The battery of our spraying drone lies on top of the liquid tank and needs a seat there. Origin: the plate's centre; x runs along the battery.

The battery is 216 by 160 by 64 mm and weighs 4.4 kg. It rests on two rubber strips 2 mm thick, each 200 by 10 mm, at y ±71. A handle 110 mm wide sticks out of one end, a socket 38 mm wide out of the other. Two straps, 20 mm wide, go round battery and seat at x −92 and 2. There is 31 mm free above the battery, and it comes out lengthwise, by hand.

Four M4 inserts in the tank, at (±62, ±93), stand 1.5 mm proud of it. The tank is a plastic moulding and its inserts can be off by about a millimetre. Climbing hard, the drone pulls 2.3 g with a full tank and 4.1 g with an empty one. Spray gets everywhere. 3,000 a year.

Pulling 4.1 g, the battery presses down with about 177 N, which 2 mm sheet spreads over the four inserts. I use 5052-H32 because it bends without cracking, anodised against the spray. Laser cutting and one bending job suit 3,000 a year.

Four tabs, bent up at the ends, stop the battery sliding. They stand 217 mm apart, so the case has 0.5 mm at each end. Each is 15 mm wide and starts 57 mm from the middle, just outside the handle. They rise 14 mm; on its rubber strips the battery needs to lift 12 mm to pass them, well within the free height.

The straps pass through slots beside the battery and run underneath, in the 1.5 mm that the inserts leave. The screw holes are 7 mm wide, under washers, so the plate fits a tank that shrank unevenly. Two rows of slanted slots take out weight.

The part in FreeCAD (millimetres):

```python
"""Battery plate."""

import FreeCAD as App
import Part
from FreeCAD import Vector

BOTH = (1, -1)
CORNERS = ((1, 1), (-1, 1), (-1, -1), (1, -1))
TANK_CLEAR = 7
BATTERY, BATTERY_X, STRAPS, STRAP_W, STRAP_T = (216, 160, 64), 4, (-88, 6), 20, 1.2
TRAY, TRAY_T, TRAY_SCREWS = (232, 204), 2, [(62 * x, 93 * y) for x, y in CORNERS]
TAB_X, TAB_YS, TAB_H, TAB_RELIEF = BATTERY[0] / 2 + 0.5, (57, 72), 14, 2  # bent-up stops at both ends of the battery


def slot(length, width, x, y, angle=0):
    """A slot through the tray, centred on x, y; length is overall."""
    r = width / 2
    c = length / 2 - r
    wire = Part.Wire([
        Part.LineSegment(Vector(-c, -r, 0), Vector(c, -r, 0)).toShape(),
        Part.Arc(Vector(c, -r, 0), Vector(c + r, 0, 0), Vector(c, r, 0)).toShape(),
        Part.LineSegment(Vector(c, r, 0), Vector(-c, r, 0)).toShape(),
        Part.Arc(Vector(-c, r, 0), Vector(-c - r, 0, 0), Vector(-c, -r, 0)).toShape(),
    ])
    solid = Part.Face(wire).extrude(Vector(0, 0, TRAY_T))
    solid.rotate(Vector(0, 0, 0), Vector(0, 0, 1), angle)
    solid.translate(Vector(x, y, 0))
    return solid


def battery_plate_flat(tab_end):
    """The four tabs lie flat and end at that distance from the middle."""
    plate = Part.makeBox(TRAY[0], TRAY[1], TRAY_T, Vector(-TRAY[0] / 2, -TRAY[1] / 2, 0))
    plate = plate.makeFillet(14, [e for e in plate.Edges if e.BoundBox.ZLength > TRAY_T / 2])

    cuts, tongues = [], []
    relief_x = TAB_X - TRAY_T - TAB_RELIEF
    tab_w = TAB_YS[1] - TAB_YS[0]
    for x, y in CORNERS:
        tab_y = y * sum(TAB_YS) / 2
        relief = Part.makeBox(20, tab_w + 2 * TAB_RELIEF, TRAY_T,
                              Vector(relief_x, tab_y - tab_w / 2 - TAB_RELIEF, 0))
        tongue = Part.makeBox(tab_end - relief_x, tab_w, TRAY_T,
                              Vector(relief_x, tab_y - tab_w / 2, 0))
        for shape in (relief, tongue):
            shape.rotate(Vector(0, 0, 0), Vector(0, 0, 1), 90 - 90 * x)
        cuts.append(relief)
        tongues.append(tongue)
    for x, y in TRAY_SCREWS:
        cuts.append(Part.makeCylinder(TANK_CLEAR / 2, TRAY_T, Vector(x, y, 0)))
    for side in BOTH:
        for x in STRAPS:
            cuts.append(slot(STRAP_W + 6, 4, x - BATTERY_X, side * (BATTERY[1] + STRAP_T) / 2))
        for k in range(-4, 5):
            cuts.append(slot(64, 7, 18 * k, side * 36, side * 60))
    return plate.cut(cuts).multiFuse(tongues).removeSplitter()


root = TAB_X - TRAY_T
flat = battery_plate_flat(root)

# bend with inner radius TRAY_T and outer radius 2 * TRAY_T
y = TAB_YS[0]
bend_z = 2 * TRAY_T
top = TAB_H + TRAY_T
c45 = 0.5 ** 0.5
profile = Part.Wire([
    Part.Arc(Vector(root, y, 0),
             Vector(root + 2 * TRAY_T * c45, y, bend_z - 2 * TRAY_T * c45),
             Vector(TAB_X + TRAY_T, y, bend_z)).toShape(),
    Part.LineSegment(Vector(TAB_X + TRAY_T, y, bend_z), Vector(TAB_X + TRAY_T, y, top)).toShape(),
    Part.LineSegment(Vector(TAB_X + TRAY_T, y, top), Vector(TAB_X, y, top)).toShape(),
    Part.LineSegment(Vector(TAB_X, y, top), Vector(TAB_X, y, bend_z)).toShape(),
    Part.Arc(Vector(TAB_X, y, bend_z),
             Vector(root + TRAY_T * c45, y, bend_z - TRAY_T * c45),
             Vector(root, y, TRAY_T)).toShape(),
    Part.LineSegment(Vector(root, y, TRAY_T), Vector(root, y, 0)).toShape(),
])
tab = Part.Face(profile).extrude(Vector(0, TAB_YS[1] - TAB_YS[0], 0))
tabs = [tab, tab.mirror(Vector(0, 0, 0), Vector(0, 1, 0))]
tabs += [t.mirror(Vector(0, 0, 0), Vector(1, 0, 0)) for t in tabs]

result = flat.multiFuse(tabs).removeSplitter()
Part.show(result)
```
